- Spaces two side plates and holds the two end-position sensors of a tilting arm.
- Datum: rear screw hole in the plates, on the midplane; x forward, z up.
- Plates: inner faces 50 mm either side; M6 screws at x 0 and 23.
- A tab on the arm, 20 wide and 6 thick, comes down from above, up to 2 mm off centre. It ends with its tip at x 12, between z −3.5 and 2.5.
- An upright 6 mm steel screw in the tab, at x 18.5, ends at z −17. An M5×0.5 sensor must see its flank at 0.6 to 1.4 mm, and an overrun must hit nothing.
- A second M5×0.5 sensor, at x −1, looks down at a 50 mm tube that rises to z −19.
- That tube's axis is at z −44 there and falls 9° forward.
- Dusty, indoors. 60 a year.

The sensing gap may vary by only 0.8 mm, yet the tab arrives up to 2 mm off centre. So the bridge has to guide the tab as well as hold the sensors. Its open mouth is 20.8 mm wide, which leaves the tab 0.4 a side, and a 2.5 mm chamfer on the upper rim gathers it in.

The level sensor sits crosswise in a lug below the mouth, so the screw passes its face and an overrun runs on freely. The lug is 8 mm thick for the fine thread and 14.5 deep, which leaves about 2 mm over the tube. The other sensor threads straight down through the 14 mm body behind the mouth.

I mill it from one piece of 304, because guide faces and sensor threads must agree. Blind M6 threads in both ends let it also tie the plates together.

The part in CadQuery (millimetres):

```python
"""Sensor bridge. Spaces the plates, carries a sensor for each end of the tilt, and takes the trip tab in its mouth when the arm is level.

The part's origin is on the midplane, at its rear edge and underside: 8 mm behind and 7 mm below the datum hole.
The places of screws and sensors below are given on the whole frame, where the datum hole is at x 440, z 85.
"""

import math
import cadquery as cq

FAR = (0, 1, 0)
DOWN = (0, 0, -1)
SIDES = (-1, 1)  # near, far
FRAME_IN = 50
BRIDGE_SCREWS = [(440, 85), (463, 85)]
BRIDGE_X, BRIDGE_L, BRIDGE_Z, BRIDGE_H, BRIDGE_BACK, BRIDGE_R = 432, 39, 78, 14, 14, 7
BRIDGE_MOUTH, BRIDGE_LEAD = 20.8, 2.5  # the mouth centres the trip tab, and so keeps the level sensor's gap
BRIDGE_LUG_L, BRIDGE_LUG_T, BRIDGE_LUG_H = 18, 8, 14.5
END_SENSOR_D = 5
LEVEL_SENSOR = (458.5, -4, 68.5)  # its face: the trip screw passes it sideways, so that an overrun strikes nothing
HANG_SENSOR = (439, 0, 67.5)  # its face: at the other end of the tilt the tube rises to 1.5 mm below it
COARSE = {3: 0.5, 4: 0.7, 5: 0.8, 6: 1, 8: 1.25, 10: 1.5}
DRILL_POINT = 0.3  # in diameters


def tapped(at, along, d, depth, blind=False):
    """The body of a tapped hole. depth: of its full size; blind: the drill goes on below the thread and leaves its point."""
    mouth, along = cq.Vector(*at), cq.Vector(*along)
    bore = cq.Workplane(obj=cq.Solid.makeCylinder(d / 2, depth, mouth, along))
    if blind:
        pitch = COARSE[d]
        core = round(d - pitch + 0.001, 1)
        drilled = depth + math.ceil(2.5 * pitch)
        bore = bore.union(cq.Workplane(obj=cq.Solid.makeCylinder(core / 2, drilled, mouth, along)))
        bore = bore.union(cq.Workplane(obj=cq.Solid.makeCone(core / 2, 0, DRILL_POINT * core, mouth + along * drilled, along)))
    return bore


BRIDGE_LUG_Y = -(BRIDGE_MOUTH + BRIDGE_LUG_T) / 2
BRIDGE_BORES = [
    tapped((LEVEL_SENSOR[0] - BRIDGE_X, BRIDGE_LUG_Y - BRIDGE_LUG_T / 2, LEVEL_SENSOR[2] - BRIDGE_Z), FAR, END_SENSOR_D, BRIDGE_LUG_T),
    tapped((HANG_SENSOR[0] - BRIDGE_X, HANG_SENSOR[1], BRIDGE_H), DOWN, END_SENSOR_D, BRIDGE_H),
    *[tapped((x - BRIDGE_X, s * FRAME_IN, z - BRIDGE_Z), (0, -s, 0), 6, 16, blind=True) for x, z in BRIDGE_SCREWS for s in SIDES],
]


def bridge_mouth():
    return (
        cq.Workplane("XY", origin=(BRIDGE_BACK, 0, 0))
        .box(BRIDGE_L, BRIDGE_MOUTH, BRIDGE_H, centered=(False, True, False))
        .edges("|Z")
        .fillet(BRIDGE_R)
    )


rim = cq.selectors.BoxSelector((1, -BRIDGE_MOUTH, BRIDGE_H - 1), (BRIDGE_L + 1, BRIDGE_MOUTH, BRIDGE_H + 1))
lug = cq.Workplane("XY", origin=(BRIDGE_L - BRIDGE_LUG_L, BRIDGE_LUG_Y, -BRIDGE_LUG_H)).box(
    BRIDGE_LUG_L, BRIDGE_LUG_T, BRIDGE_LUG_H, centered=(False, True, False)
)
bridge = (
    cq.Workplane("XY")
    .box(BRIDGE_L, 2 * FRAME_IN, BRIDGE_H, centered=(False, True, False))
    .cut(bridge_mouth())
    .edges(rim)
    .chamfer(BRIDGE_LEAD)
    .union(lug)
)
for bore in BRIDGE_BORES:
    bridge = bridge.cut(bore)

result = bridge
```
